Three parallel 10 mm tubes form the forearm frame of a worn robot arm, and this piece ties their open ends together, flush with the last 10 mm. The tubes lie on a 65 mm radius about the frame's centre line, at the middle and 50 degrees to each side; a 6 mm rod slides in each for length setting and is locked by an M4 screw from outside, 5 mm from the tube's end. A thin sensor lead passes lengthwise at plus 25 degrees in a 6.8 mm rubber sleeve, and a cable clamp with two M3 screws 12 mm apart sits on the inner side, near the middle. Apart from that clamp, the space inside 56.3 mm radius must stay free for the wearer and for the wrist's load cell, whose post slides in here at the shortest length settings. The wrist pushes across the rods with up to 165 N, 86 mm beyond this piece; five a year.

How squarely this arc holds the tubes decides how hard the rods bend. Shared by three rods, 165 N gives 165 / 3 × 0.086 / 2 = 2.4 N m in each if both ends stay square. If this end could tilt freely, it would be 4.7 N m.

I therefore choose 6061-T6, milled from plate, with seats reamed to the tubes' 10 mm. The arc is 10 mm thick and runs from 57 to 74 mm radius over 116 degrees. That leaves 4 mm of radial M4 thread outside each tube.

There is a 6.6 mm hole at 25 degrees each side; the one at plus 25 grips the 6.8 mm rubber sleeve. The cable clamp's threads sit about minus 13 degrees. There they pass between a tube seat and a 6.6 mm hole, with 2.1 and 2.7 mm of metal left. The arc is powder coated with its holes masked.

CAD program (FreeCAD, mm):

```python
"""Forearm arc. The frame's centre line is z; the tubes enter at z = 0 and end at z = -10. The arc's middle is at -y."""

import math
import FreeCAD as App
import Part
from FreeCAD import Vector

CLEAR = {2: 2.4, 2.5: 2.9, 3: 3.4, 4: 4.5, 5: 5.5, 6: 6.6}  # clearance holes
LEAD_IN = 0.5
ARC_OUT, ARC_IN, ARC_T, ARC_SPAN, ARC_CORNER = 74, 57, 10, 58, 2
TUBE_R = 65
TUBE_D = 10
TUBES_AT, BOLTS_AT = (-50, 0, 50), (-25, 25)
SPARE_HOLE_D = 3
GRIP_AT = -13
GRIP_SCREWS = 12
GRIP_TAP = 10


def polar(r, angle):
    return Vector(r * math.cos(math.radians(angle)), r * math.sin(math.radians(angle)), 0)


def on_arc(r, angle, z=0):
    """A point at radius r, its angle counted from the arc's middle."""
    return polar(r, angle - 90) + Vector(0, 0, z)


def sector(inner, outer, start, end, z=0):
    middle = (start + end) / 2
    return Part.Face(Part.Wire([
        Part.Arc(on_arc(outer, start, z), on_arc(outer, middle, z), on_arc(outer, end, z)).toShape(),
        Part.LineSegment(on_arc(outer, end, z), on_arc(inner, end, z)).toShape(),
        Part.Arc(on_arc(inner, end, z), on_arc(inner, middle, z), on_arc(inner, start, z)).toShape(),
        Part.LineSegment(on_arc(inner, start, z), on_arc(outer, start, z)).toShape(),
    ]))


def arc_blank():
    blank = sector(ARC_IN, ARC_OUT, -ARC_SPAN, ARC_SPAN, -ARC_T).extrude(Vector(0, 0, ARC_T))
    corners = [e for e in blank.Edges if abs(e.CenterOfMass.z + ARC_T / 2) < 1e-3]
    return blank.makeFillet(ARC_CORNER, corners)


def through(angles, d):
    return [Part.makeCylinder(d / 2, ARC_T + 2, on_arc(TUBE_R, angle, -ARC_T - 1)) for angle in angles]


def side_holes(angles, d):
    """Holes from the outer face to the middle of the tubes and bolts."""
    return [
        Part.makeCylinder(d / 2, ARC_OUT - TUBE_R + 1, on_arc(TUBE_R, angle, -ARC_T / 2), on_arc(1, angle))
        for angle in angles
    ]


def mouths(angles, d):
    """Lead-in chamfers."""
    return [Part.makeCone(d / 2, d / 2 + LEAD_IN, LEAD_IN, on_arc(TUBE_R, angle, -LEAD_IN)) for angle in angles]


def grip_holes(d):
    """Screw holes in the inner face, side by side and parallel."""
    start = on_arc(ARC_IN - 1, GRIP_AT, -ARC_T / 2)
    return [
        Part.makeCylinder(d / 2, GRIP_TAP + 1, start + polar(side * GRIP_SCREWS / 2, GRIP_AT), on_arc(1, GRIP_AT))
        for side in (-1, 1)
    ]


# metal: it holds the tubes' ends square, and so takes up to half of the bending off the rods
arc = arc_blank()
arc = arc.cut(through(TUBES_AT, TUBE_D))
arc = arc.cut(through(BOLTS_AT, CLEAR[6]))
arc = arc.cut(mouths(TUBES_AT, TUBE_D))
arc = arc.cut(side_holes(TUBES_AT, 4))  # M4
arc = arc.cut(side_holes(BOLTS_AT, SPARE_HOLE_D))
arc = arc.cut(grip_holes(3))  # M3

result = arc.removeSplitter()
Part.show(result)
```
